Two arms of a folding drone meet in this part, and it passes their lift into a moulded frame; the same part serves front and rear, 2,000 a year. Take the point where the arm axes cross as datum, X pointing out between them: each axis leaves 61° from X and droops 9°, and each arm ends in a 22 mm round spigot that starts 22 mm out, held by an M4 screw from above at 34 mm. The frame's seat is 21 mm below the datum, with M3 screws coming up at (26, ±14) and (-1.5, ±40), and other parts are screwed on 11 mm above it with M3 at (26, ±14). Wires from both arms, in 14 mm grommets, must get out toward the rear. Each motor lifts up to 44 N, 418 mm from the datum.

Each arm brings 44 N × 0.385 m = 17 N m to the middle of its seat. Over a seat about 21 mm long that means a couple of roughly 1.2 kN, which a moulded plastic seat would slowly creep under. So the yoke is 6061-T6, milled from both faces, with the two seats bored on an angle plate to hold the 61° and 9°.

In plan it is a V that follows the arms. The arms of the V are 28 mm wide, which leaves 3 mm beside each 22 mm bore, and the 32 mm height leaves 3 mm or more above and below the drooping bore.

At 22 mm out the bore steps down to 14 mm. The step stops the spigot and takes the wire grommet. A 24 mm wide pocket, open to the rear, lets the wires out and saves weight, leaving a 6 mm floor. The floor spreads into two ears for the outer frame screws, which widens the footing against roll.

The model, in CadQuery:

```python
"""Yoke."""

from math import radians, tan
import cadquery as cq


def tand(angle):
    return tan(radians(angle))


SWEEP, DROOP = 29, 9
YOKE_TOP, YOKE_BOTTOM, YOKE_EAR, YOKE_BACK, YOKE_REACH, YOKE_HALF = 11, -21, 6, -6, 43, 14
YOKE_POCKET_X, YOKE_POCKET_Y, YOKE_CORNER = 17, 12, 7
YOKE_OUTER, YOKE_EARS = (26, 14), (-1.5, 40)
SPIGOT_D = 22
SPIGOT_START = 22
STUB_BORE = 14
STUB_SCREW = 34
SIDES = (1, -1)


def heading(side):
    """An arm's direction in plan, in its yoke."""
    return cq.Location((0, 0, 0), (0, 0, 1), side * (90 - SWEEP))


def arm_axis(side):
    return cq.Plane(heading(side) * cq.Location((0, 0, 0), (0, 1, 0), 90 + DROOP))


def stub_screw(side):
    return cq.Plane(heading(side) * cq.Location((STUB_SCREW, 0, YOKE_TOP)))


def tapped(depth=7, d=3, core=2.5, lead=2):
    """A tapped hole down from the origin, ending in the drill's point."""
    end = depth + lead
    return (
        cq.Workplane("XZ")
        .polyline([
            (0, 0), (d / 2, 0), (d / 2, -depth),
            (core / 2, -depth), (core / 2, -end), (0, -end - 0.3 * core),
        ])
        .close()
        .revolve(360, (0, 0, 0), (0, 1, 0))
    )


def yoke_corners():
    """Half of the yoke's plan: the raised V, then the foot with its ear."""
    outer, inner = (
        (heading(1) * cq.Location((YOKE_REACH, y, 0))).toTuple()[0][:2]
        for y in (-YOKE_HALF, YOKE_HALF)
    )
    back = (YOKE_BACK, inner[1] - (inner[0] - YOKE_BACK) / tand(SWEEP))
    return [outer, inner, back], [outer, inner, (YOKE_BACK, inner[1])]


def both_sides(half):
    return [*half, *[(x, -y) for x, y in half[::-1]]]


vee, foot = map(both_sides, yoke_corners())
base = cq.Workplane("XY", origin=(0, 0, YOKE_BOTTOM))
pocket = (
    cq.Workplane("XY", origin=(YOKE_POCKET_X - 30, 0, YOKE_BOTTOM + YOKE_EAR))
    .box(60, 2 * YOKE_POCKET_Y, YOKE_TOP - YOKE_BOTTOM - YOKE_EAR, centered=(True, True, False))
    .edges("|Z")
    .fillet(YOKE_CORNER)
)
yoke = (
    base.polyline(foot).close().extrude(YOKE_EAR)
    .union(base.polyline(vee).close().extrude(YOKE_TOP - YOKE_BOTTOM))
    .cut(pocket)
)

top_hole = tapped()
bottom_hole = top_hole.mirror("XY")
for side in SIDES:
    arm = cq.Workplane(arm_axis(side))
    x, y = YOKE_OUTER[0], side * YOKE_OUTER[1]
    yoke = (
        yoke
        .cut(arm.workplane(offset=SPIGOT_START).circle(SPIGOT_D / 2).extrude(60 - SPIGOT_START))
        .cut(arm.workplane(offset=6).circle(STUB_BORE / 2).extrude(SPIGOT_START - 6))
        .cut(cq.Workplane(stub_screw(side)).circle(4.5 / 2).extrude(-12))
        .cut(top_hole.translate((x, y, YOKE_TOP)))
        .cut(bottom_hole.translate((x, y, YOKE_BOTTOM)))
        .cut(base.center(YOKE_EARS[0], side * YOKE_EARS[1]).circle(3 / 2).extrude(YOKE_EAR))
    )

result = yoke
```
